Two parallel aluminium beams form the bridge of a cleaning robot, and this piece keeps them 250 mm apart, face to face, and square to each other. Each beam has a slot along its inner face, 8.2 mm wide between lips 2 mm thick, with a space 7.2 mm deep behind them, 16.5 mm wide for the first 3.3 mm and narrowing to 8.8 mm at its floor. An 8.2 mm hole through the beam at each crossing lets a key reach that space from outside. A rotating brush passes below, its top 48 mm under the slots' centreline. Side gusts push up to 200 N from one beam to the other. The robot lives outdoors in sand and sun. The yearly need is 1,500.

A short strut with square ends does this job, so it is sawn from 30 × 30 mm slotted profile. Cut to 250 mm, its end faces set the beams' distance and, clamped flat, keep them square. It reaches 15 mm below the slots' centreline, which leaves 33 mm above the brush.

The profile's core hole is 6.8 mm, the tapping size for M8, so each end only needs a thread 20 mm deep. An M8 × 20 button-head screw sits in each end with its head behind the beam's lips. The member slides in from the beam's end and is tightened through the key hole. With 2 mm of lip under the head, 18 mm of thread engages, ample for 200 N. No bracket is needed, and the member can be shifted until it is tightened. It is anodised against the weather.

The model, in CadQuery:

```python
"""Cross member."""

from math import sqrt
import cadquery as cq

CELL = 30
SLOT_W, SLOT_LIP, SLOT_ROOM, SLOT_DEPTH, SLOT_WEB = 8.2, 2, 16.5, 9.2, 2
CORE_D, CORNER_HOLE_D, CORNER_HOLE_AT, PROFILE_R = 6.8, 4.2, 11.6, 2
BEAM_X = 140
CROSS_L = 2 * BEAM_X - CELL
END_TAP = 20


def profile(length):
    """30 x 30 slotted profile."""
    face, floor, web = CELL / 2, CELL / 2 - SLOT_DEPTH, SLOT_WEB / sqrt(2)
    half = [(face, SLOT_W / 2), (face - SLOT_LIP, SLOT_W / 2), (face - SLOT_LIP, SLOT_ROOM / 2), (SLOT_ROOM / 2 + web, SLOT_ROOM / 2), (floor, floor - web)]
    slot = cq.Workplane("XY").polyline(half + [(u, -v) for u, v in reversed(half)]).close().extrude(length)
    body = cq.Workplane("XY").rect(CELL, CELL).extrude(length).edges("|Z").fillet(PROFILE_R)
    for turn in (0, 90, 180, 270):
        body = body.cut(slot.rotate((0, 0, 0), (0, 0, 1), turn))
    holes = (
        cq.Workplane("XY")
        .circle(CORE_D / 2)
        .rarray(2 * CORNER_HOLE_AT, 2 * CORNER_HOLE_AT, 2, 2)
        .circle(CORNER_HOLE_D / 2)
        .extrude(length)
    )
    return body.cut(holes)


member = profile(CROSS_L)
for end in (">Z", "<Z"):
    member = member.faces(end).workplane(origin=(0, 0, 0)).hole(8, END_TAP + 2)  # M8

result = member
```
